This piece takes a ball screw's thrust into two guide shafts and carries the motor's mounting. Positions are (across, up) from the screw's axis on the outer face; the bed is 31 below.

- Ø16 shafts at (±42.5, 0), standing 19 beyond their supports.
- Two bearings, 12 x 28 x 8, side by side, standing 2.5 out of the outer face. A retainer holds them with M4 screws at (±12.7, ±12.7) and a Ø3 pin at (0, 18.5).
- A 23 x 3 sealing ring inboard of them, on a turning Ø17 sleeve.
- A housing, 84 x 48, on the outer face, with M5 screws at (±35, ±13) entering 9, and a Ø3 pin at (26, 0).
- An M4 earth connection outside the housing.
- The carriage, reaching 59 above the bed, stops on the inner face.
- Thrust 505 N, 2.2 kN at stall, about 4.5 kN in an impact.
- 400 a year, indoors.

Screw and shafts must be parallel, so the bearing seat and both shaft seats are bored in one set-up, in a block milled from 6061-T6 bar.

The depth stacks up from the outer face: 13.5 of Ø28 seat for the bearings, 3.5 of Ø23 seat for the sealing ring, and a 3 mm wall with a Ø21 hole round the sleeve. That makes 20. The shafts then end 1 mm inside the outer face, and the housing seats on the block alone.

Each shaft seat has a 1.5 slit closed by an M5 screw from above. The two clamps should hold about 6.7 kN, above the impact load, which is to be tested.

M5 threads are 11 deep for screws that enter 9. The earth screw sits at (50, -16), beyond the housing's edge at 42, on a Ø11 spot face that is masked in anodising, because the oxide would insulate it. The underside clears the bed by 0.5.

The part in CadQuery (millimetres):

```python
"""Motor-end block.

x is across and y up from the screw's axis; the inner face is at z = 0 and the outer face at z = 20."""

from math import cos, radians, tan
import cadquery as cq

AXIS_HEIGHT = 31  # rails and blocks stand taller than the 25 of an SBR16 support, so that the motor and its flange clear a flat bed
SHAFT_D, SHAFT_OFFSET = 16, 42.5
LEAD_IN = 0.5
PITCH = {3: 0.5, 4: 0.7, 5: 0.8, 6: 1.0}
CLEARANCE = {4: 4.5, 5: 5.5}
COUNTERBORE = {4: 8, 5: 9.5}
DRILL_POINT, CHIP_ROOM = 140, 3
BLOCK_W, BLOCK_TOP, BLOCK_SHOULDER = 133, 24, 15
BED_GAP = 0.5  # the blocks hang on the shafts, and only the rails touch the bed
CROWN_W, CROWN_CORNER = 102, 5
MOTOR_BLOCK_T = 20
SLIT, CLAMP_OFFSET, CLAMP_SINK = 1.5, 59, 5
CLAMP_TAP = 12
COLLAR_HOLE_D = 21
EARTH_POINT = (50, -16)
EARTH_TAP = 9
EARTH_SPOT_D, EARTH_SPOT_DEPTH = 11, 0.5  # a spot face that is masked in anodising and stays bare
BEARING_D, BEARING_W = 28, 8
RETAINER_RECESS, RETAINER_GAP = 2, 0.5  # the retainer stands clear of the block, so that it always bears on the outer rings
BEARING_SEAT = 2 * BEARING_W - RETAINER_RECESS - RETAINER_GAP
SEAL_D = 23
SEAL_SEAT = 3.5
RETAINER_CIRCLE_D = 36
RETAINER_TAP = 10.5
RETAINER_DOWEL = (0, 18.5)
HOUSING_SCREWS = (70, 26)
LONG_SCREW_TAP = 11
DOWEL_OFFSET = 26
DOWEL_TIGHT = 2.98
DOWEL_DEPTH = 7


def grid(spans):
    return [(i * spans[0] / 2, j * spans[1] / 2) for i, j in ((1, 1), (-1, 1), (-1, -1), (1, -1))]


def square_on(circle_d):
    return grid((circle_d * cos(radians(45)),) * 2)


def both_sides(half):
    """A whole outline from its right half."""
    return half + [(-x, y) for x, y in reversed(half)]


def back(z):
    return cq.Workplane("XY", origin=(0, 0, z))


def facing_up(y, z):
    """A workplane that faces +y, with its local x along z and its local y along x."""
    return cq.Workplane("ZX", origin=(0, y, z))


def turned(*profile):
    """The solid of revolution of a profile of (diameter, z), as a function of its location."""
    solid = (
        cq.Workplane("XZ")
        .polyline([(d / 2, z) for d, z in profile])
        .close()
        .revolve(360, (0, 0, 0), (0, 1, 0))
        .val()
    )
    return lambda loc: solid.moved(loc)


def point_length(d):
    return d / 2 / tan(radians(DRILL_POINT / 2))


def tapped_hole(size, depth):
    core, drilled = size - PITCH[size], depth + CHIP_ROOM
    return turned((0, 0), (size, 0), (size, -depth), (core, -depth), (core, -drilled), (0, -drilled - point_length(core)))


def seat(d, depth):
    """A flat-bottomed bore with its lead-in."""
    return turned((0, 0), (d + 2 * LEAD_IN, 0), (d, -LEAD_IN), (d, -depth), (0, -depth))


def through_seat(d, length):
    mouth = d + 2 * LEAD_IN
    return turned((0, 0), (mouth, 0), (d, -LEAD_IN), (d, LEAD_IN - length), (mouth, -length), (0, -length))


def dowel_hole(d):
    depth = DOWEL_DEPTH + 1
    return turned((0, 0), (d + 0.6, 0), (d, -0.3), (d, -depth), (0, -depth - point_length(d)))


def counterbored_hole(size, sink, depth):
    head, shank = COUNTERBORE[size], CLEARANCE[size]
    return turned((0, 0), (head, 0), (head, -sink), (shank, -sink), (shank, -depth), (0, -depth))


BLOCK_OUTLINE = both_sides([(BLOCK_W / 2, BED_GAP - AXIS_HEIGHT), (BLOCK_W / 2, BLOCK_SHOULDER), (CROWN_W / 2, BLOCK_SHOULDER),
                            (CROWN_W / 2, BLOCK_TOP - CROWN_CORNER), (CROWN_W / 2 - CROWN_CORNER, BLOCK_TOP)])
SHAFTS = [(SHAFT_OFFSET, 0), (-SHAFT_OFFSET, 0)]


def clamp_block(thickness):
    """The plain block: the outline, and a slit seat with the hole of its clamp screw for each shaft."""
    clamps = [(0, CLAMP_OFFSET), (0, -CLAMP_OFFSET)]
    slits = (
        cq.Workplane("XY")
        .pushPoints([(CLAMP_OFFSET, 0), (-CLAMP_OFFSET, 0)])
        .box(2 * (CLAMP_OFFSET - SHAFT_OFFSET), SLIT, thickness, centered=(True, True, False))
    )
    return (
        cq.Workplane("XY")
        .polyline(BLOCK_OUTLINE)
        .close()
        .extrude(thickness)
        .copyWorkplane(back(thickness))
        .pushPoints(SHAFTS)
        .cutEach(through_seat(SHAFT_D, thickness), True)
        .copyWorkplane(facing_up(BLOCK_SHOULDER, thickness / 2))
        .pushPoints(clamps)
        .cutEach(counterbored_hole(5, CLAMP_SINK, BLOCK_SHOULDER), True)
        .copyWorkplane(facing_up(0, thickness / 2))
        .pushPoints(clamps)
        .cutEach(tapped_hole(5, CLAMP_TAP), True)
        .cut(slits)
    )


block = (
    clamp_block(MOTOR_BLOCK_T)
    .copyWorkplane(back(MOTOR_BLOCK_T))
    .pushPoints([(0, 0)])
    .cutEach(through_seat(COLLAR_HOLE_D, MOTOR_BLOCK_T), True)
    .pushPoints([(0, 0)])
    .cutEach(seat(BEARING_D, BEARING_SEAT), True)
    .copyWorkplane(back(MOTOR_BLOCK_T - BEARING_SEAT))
    .pushPoints([(0, 0)])
    .cutEach(seat(SEAL_D, SEAL_SEAT), True)
    .copyWorkplane(back(MOTOR_BLOCK_T))
    .pushPoints(square_on(RETAINER_CIRCLE_D))
    .cutEach(tapped_hole(4, RETAINER_TAP), True)
    .pushPoints(grid(HOUSING_SCREWS))
    .cutEach(tapped_hole(5, LONG_SCREW_TAP), True)
    .pushPoints([(DOWEL_OFFSET, 0), RETAINER_DOWEL])
    .cutEach(dowel_hole(DOWEL_TIGHT), True)
    .pushPoints([EARTH_POINT])
    .hole(EARTH_SPOT_D, EARTH_SPOT_DEPTH)
    .pushPoints([EARTH_POINT])
    .cutEach(tapped_hole(4, EARTH_TAP), True)
)

result = block
```
